Air must enter a drone's petrol tank as the engine drinks, yet nothing may run out if the craft rolls over. A bought roll-over valve does the closing. This cap carries it and shuts the neck.

- Datum: the top of the tank's neck. The neck is polyethylene with an outside thread of 30 mm, pitch 2, 12 mm long, and a 20 mm bore.
- A flat rubber ring, 18 to 30 mm in diameter, lies on the neck's top and is 1.7 mm thick when squeezed.
- The valve hangs in the bore from an M6 stem 4.5 mm long, through which the air passes.
- The air must leave where rain and a washing hose do not beat straight in.
- Opened by a gloved hand.
- No more than 70 mm across, because of the filler cap beside it.
- 80 a year.

HDPE stands petrol and swells like the neck it screws onto, so the thread does not seize or slacken.

The inside is 12.7 mm deep. The first 8.7 mm is thread. Above it a 4 mm relief, 31 mm wide, holds the rubber ring so that it stays in the cap when the cap is lifted off. At full squeeze the rim still stops 1 mm short of the end of the neck's thread, so the ring seats before the thread runs out.

The crown is thick enough for a blind M6 thread that takes the valve's stem. Its tap drill runs on upward and meets a 2 mm hole drilled in from the side, 4.5 mm below the top. The tank breathes through that, and the top stays closed to rain. But if the hole lay open on the drum's side, a washing hose aimed from there would beat straight in and could drive water into the petrol. So a second 2 mm hole, drilled in the same jig 20 mm up from the rim and 18 mm from the axis, meets the side hole, whose outer 2 mm is then welded shut: the air enters from below.

Outside, a 42 mm drum stands on a 52 mm skirt, 24 mm high in all. The whole shape is turned, and only the side hole and the one up from the rim need a drilling jig.

The part in build123d (millimetres):

```python
"""Vent cap. z = 0 is its open end; the top of the neck lies at z = 11 when the ring is squeezed."""

import math
from collections import namedtuple
from build123d import *

BUSH_D = 12
VENT_CAP_D = 42
VENT_CAP_SKIRT = 52
GASKET_SET = 1.7
Neck = namedtuple("Neck", "thread pitch bore flange height grip")  # grip: length of the thread
VENT_NECK = Neck(30, 2, 20, 42, 20, 12)
CUT = Mode.SUBTRACT
UP = (0, 0, 1)
PITCH = {2: 0.4, 3: 0.5, 4: 0.7, 5: 0.8, 6: 1, 8: 1.25, 10: 1.5, 12: 1.75, 16: 2}
Bore = namedtuple("Bore", "at along d depth kind", defaults=["through"])  # kind: through, reamed, tapped, blind tapped


def tan(degrees):
    return math.tan(math.radians(degrees))


def facing(at, z_dir):
    return Location(Plane(origin=at, z_dir=z_dir))


def outline(corners, plane=Plane.XY):
    """A face from corners (u, v), or (u, v, radius) where they are rounded."""
    spots = [Vector(c[0], c[1]) for c in corners]
    ends, edges = [], []
    for k, corner in enumerate(corners):
        p, a, b = spots[k], (spots[k - 1] - spots[k]).normalized(), (spots[(k + 1) % len(spots)] - spots[k]).normalized()
        if len(corner) > 2 and corner[2]:
            half = math.acos(a.dot(b)) / 2
            back, crown = corner[2] / math.tan(half), corner[2] * (1 / math.sin(half) - 1)
            ends.append((p + a * back, p + (a + b).normalized() * crown, p + b * back))
        else:
            ends.append((p, None, p))
    for (start, middle, end), following in zip(ends, ends[1:] + ends[:1]):
        if middle is not None:
            edges.append(Edge.make_three_point_arc(start, middle, end))
        if (following[0] - end).length > 1e-6:
            edges.append(Edge.make_line(end, following[0]))
    return plane * Face(Wire(edges))


def turned(profile, at=(0, 0, 0), along=UP, mode=Mode.ADD):
    """Revolves corners (radius, height) about a line."""
    revolve(facing(at, along) * outline(profile, Plane.XZ), Axis(at, along), mode=mode)


def hole_lead(d):
    """The chamfer at a reamed hole."""
    return 1 if d >= BUSH_D else 0.4


def drill(bores):
    """Cuts a table of holes. A blind thread ends in three pitches of tap drill and its point."""
    tools = []
    for at, along, d, depth, kind in bores:
        if kind == "blind tapped":
            core, deep = (d - PITCH[d]) / 2, depth + 3 * PITCH[d]
            section = outline([(0, 0), (d / 2, 0), (d / 2, depth), (core, depth), (core, deep), (0, deep + core * tan(31))], Plane.XZ)
            tools.append(facing(at, along) * Solid.revolve(section, 360, Axis.Z))
        elif kind == "reamed":
            section = outline([(0, 0), (d / 2 + hole_lead(d), 0), (d / 2, hole_lead(d)), (d / 2, depth), (0, depth)], Plane.XZ)
            tools.append(facing(at, along) * Solid.revolve(section, 360, Axis.Z))
        else:
            tools.append(Solid.make_cylinder(d / 2, depth, Plane(origin=at, z_dir=along)))
    add(tools, mode=CUT)


def cap_depth(n):
    return n.grip + GASKET_SET - 1


def cap_relief(n):
    return 2 * n.pitch


def cap_inside(n):
    """Thread, then a relief that holds the gasket."""
    r, depth = n.thread / 2, cap_depth(n)
    return [(0, depth), (r + 0.5, depth), (r + 0.5, depth - cap_relief(n)), (r, depth - cap_relief(n)), (r, 0)]


VENT_CAP_H = 24
VENT_CAP_OUTSIDE = [(VENT_CAP_SKIRT / 2, 0), (VENT_CAP_SKIRT / 2, 2), (VENT_CAP_D / 2 + 1, 6, 4), (VENT_CAP_D / 2, VENT_CAP_H, 4), (0, VENT_CAP_H)]
VALVE_THREAD, VALVE_STEM = 6, 4.5  # the tank breathes freely through a roll-over valve under the cap's crown, and holds no pressure
BREATHER = Bore((0, VENT_CAP_D / 2 - 1.75, VENT_CAP_H - 4.5), (0, -1, 0), 2, VENT_CAP_D / 2 - 1.75)  # drilled in from the side; its outer 2 mm is welded shut
RIM_HOLE = Bore((0, 18, 0), UP, 2, 20)  # the air enters here, from below


def valve_seat(n):
    return Bore((0, 0, cap_depth(n)), UP, VALVE_THREAD, VALVE_STEM + 0.5, "blind tapped")


with BuildPart() as cap:
    turned(VENT_CAP_OUTSIDE + cap_inside(VENT_NECK))
    drill([valve_seat(VENT_NECK), BREATHER, RIM_HOLE])

result = cap.part
```
